Twelve times a year we need the middle piece of a figure's waist joint, which lets the trunk bow about a sideways axis and lean about a fore-and-aft axis 20 mm higher. Below, a 12 mm pin runs in bushes whose flanges stand 62 mm apart, and it must turn with this piece; above, another 12 mm pin is held in two trunk prongs 26.2 mm apart, with room for a 19 mm radius over it, and this piece turns on it in two standard flanged plain bushes (14 mm outside, 11 mm of body, flange 1 mm thick). The joint carries up to 1.2 kN vertically and 13 N m of twist, indoors and without regular greasing.

Two crossed bores close together in a loaded piece call for a solid block, so it is milled from 6061 aluminium in the shape of an inverted T.

The lower bar is 61.8 mm long and fills the space between the bush flanges with 0.1 mm of play at each end. Its 12 mm bore is reamed right through, and an M6 set screw clamps the pin, so that the pin turns in the outer bushes and not in the aluminium.

The piece is 24 mm thick. With two 1 mm flanges it makes 26 mm between the prongs. The upper bore is 14 mm for the bushes. The vertical load puts 600 N on each, and the twist, taken between bush middles 13 mm apart, adds 13,000 / 13 = 1,000 N sideways. Together that is √(600² + 1,000²) = 1,166 N, or 1,166 / (11 × 12) = 8.8 MPa. Filled plastic bushes for dry running are sold for 20 MPa and more.

With the axes 20 mm apart, 7 mm of metal remains between the bores. The round top leaves 5 mm over the bushes, and 6.5 mm fillets join it to the bar.

The part in CadQuery (millimetres):

```python
"""Waist cross."""

import cadquery as cq

LEAD_IN = 0.4
LEAN_UP = 20
YOKE = (50, 64, 32)
CROSS, UJ_PIN = 24, 12
FORK_PLAY = 0.1

thick = CROSS
half = YOKE[1] / 2 - 1 - FORK_PLAY
up = LEAN_UP
pin = UJ_PIN
r = thick / 2
crown = 0.49 * up

# An upright on a crossbar, with rounded inner corners and crown
body = (
    cq.Workplane("YZ")
    .workplane(offset=-r)
    .polyline([(-half, -r), (half, -r), (half, r), (r, r), (r, up + r), (-r, up + r), (-r, r), (-half, r)])
    .close()
    .extrude(thick)
)
body = (
    body.edges("|X")
    .filter(lambda e: abs(e.Center().z - r) < 0.1 and abs(e.Center().y) < r + 0.1)
    .fillet(6.5)
)
body = body.edges("|X and >Z").fillet(crown)

# Seats right through, with a lead-in at both ends
body = body.cut(cq.Workplane("YZ").center(0, up).circle((pin + 2) / 2).extrude(r, both=True))
body = body.cut(cq.Workplane("XZ").circle(pin / 2).extrude(half, both=True))
body = body.edges("%CIRCLE").filter(lambda e: e.IsClosed()).chamfer(LEAD_IN)

# Cross hole from one side into the pin's seat
body = body.cut(cq.Workplane("YZ").circle(pin / 4).extrude(r))

result = body
```
